At the tip of a measuring guide above a patient's head, a swivelling piece shows the nurse where a treatment coil belongs and at what angle.

- It turns on a 5 mm shoulder screw with 10 mm of shoulder, under a spring washer 1 mm high when free, which gives 20 N when pressed to 0.5 mm.
- Swing: 20° to each side, against stops. The guide's end face has a curved lug below the screw: 8.5 mm radius, 3 mm wide, its end radii centred 30° to each side, 4 mm high.
- An index line on the guide's top, 16 mm above the screw's axis, must read the angle in 5° steps.
- Two pointers with 5.8 mm pegs, 6 mm long, stand upright in it, 46 mm apart.
- Marks for the coil's centre line face upward.
- Light touch only. 200 a year.

Curved wings, a hidden stop slot and engraved scales in one light piece suit printing in PA12 powder, and at this number no mould is worth having. It is smoothed and painted.

The hub is 9.4 mm thick. That leaves the washer 0.6 mm under the screw's head, 0.1 mm more than its pressed height. There it pushes with about 16 N, so the spring alone sets the friction. In its back is a curved slot, 3.6 mm wide and 4.6 deep, which fits over the lug and is just long enough to stop the swing at 20° each way.

A crest rises to the 16 mm of the guide's top, with a tick every 5° and longer ones every 10°, so scale and index meet edge to edge. The wings spread 47 mm to each side and carry the pointers in 9 mm bosses with 6 mm holes, 7 deep, for glue. In front of the wings a 2.5 mm shelf reaches out to 42 mm from the hub's back, with a fan of ticks for the coil's centre line.

The part in build123d (millimetres):

```python
"""Coil indicator. Two curved wings, and a shelf with ticks for the coil's centre line, on a hub that swivels at the guide's tip; the ticks on its crest are read at the index line on the guide's top."""

import math
from build123d import *

TICK = (0.8, 0.5)  # only the second is used here: the depth of the crest's ticks
GUIDE = (22, 30)
INDICATOR_RANGE = (-20, 20)
INDICATOR_HALF = 47
INDICATOR_HUB = 9.4
INDICATOR_STOP_R = 8.5
POINTER_X = 23
POINTER_SEAT = 6
INDICATOR_LUG = 30


def turned(point, angle):
    a = math.radians(angle)
    return point[0] * math.cos(a) - point[1] * math.sin(a), point[0] * math.sin(a) + point[1] * math.cos(a)


def facing(point, direction, x_dir=None):
    return Location(Plane(origin=point, x_dir=x_dir, z_dir=direction))


LOW = (Align.CENTER, Align.CENTER, Align.MIN)
Y = Vector(0, 1, 0)
Z = Vector(0, 0, 1)


def stud(point, direction, d, length, mode=Mode.ADD):
    with Locations(facing(point, direction)):
        Cylinder(d / 2, length, align=LOW, mode=mode)


def bore(point, direction, d, depth):
    stud(point, direction, d, depth, Mode.SUBTRACT)


def arc_slot(radius, width, start, end):
    """A slot about the origin, between two angles from +y toward +x."""
    with BuildSketch() as slot:
        SlotArc(Edge.make_three_point_arc(*(turned((0, radius), -a) for a in (start, (start + end) / 2, end))), width)
    return slot.sketch


NOSE_TOP = GUIDE[1] / 2 + 1

half, lug = INDICATOR_HALF, math.degrees(0.3 / INDICATOR_STOP_R) - INDICATOR_LUG
with BuildPart() as indicator:
    with BuildSketch(Plane.XZ.offset(-INDICATOR_HUB)):
        with BuildLine():
            ThreePointArc((-half, -11), (0, 1), (half, -11))
            Line((half, -11), (half, -13.5))
            ThreePointArc((half, -13.5), (30, -11), (15, -16))
            ThreePointArc((15, -16), (0, -22), (-15, -16))
            ThreePointArc((-15, -16), (-30, -11), (-half, -13.5))
            Line((-half, -13.5), (-half, -11))
        make_face()
        Circle(12)
        add(arc_slot(NOSE_TOP - 4, 8, *INDICATOR_RANGE))
    extrude(amount=INDICATOR_HUB)
    for angle in range(INDICATOR_RANGE[0], INDICATOR_RANGE[1] + 1, 5):
        with Locations(Rot(0, angle, 0) * Pos(0, 0, NOSE_TOP)):
            Box(0.6, 8 if angle % 10 else 14, 2 * TICK[1], mode=Mode.SUBTRACT)
    with BuildSketch(Plane.XY.offset(-11)):
        with BuildLine():
            ThreePointArc((-half + 3, INDICATOR_HUB), (0, 42), (half - 3, INDICATOR_HUB))
            Line((half - 3, INDICATOR_HUB), (-half + 3, INDICATOR_HUB))
        make_face()
    extrude(amount=2.5)
    with BuildSketch(Plane.XY.offset(-8.5)):
        for angle in range(INDICATOR_RANGE[0], INDICATOR_RANGE[1] + 1, 5):
            with Locations(Pos(0, -4) * Rot(0, 0, angle) * Pos(0, 41)):
                Rectangle(0.8, 7)
    extrude(amount=-0.6, mode=Mode.SUBTRACT)
    for x in (POINTER_X, -POINTER_X):
        stud((x, INDICATOR_HUB / 2, -8), Z, 9, 8)
        bore((x, INDICATOR_HUB / 2, 0), -Z, POINTER_SEAT, 7)
    bore((0, 0, 0), Y, 5.3, INDICATOR_HUB)
    extrude(Plane.XZ * arc_slot(INDICATOR_STOP_R, 3.6, 180 + INDICATOR_RANGE[0] + lug, 180 + INDICATOR_RANGE[1] - lug), 4.6, Y, mode=Mode.SUBTRACT)

result = indicator.part
```
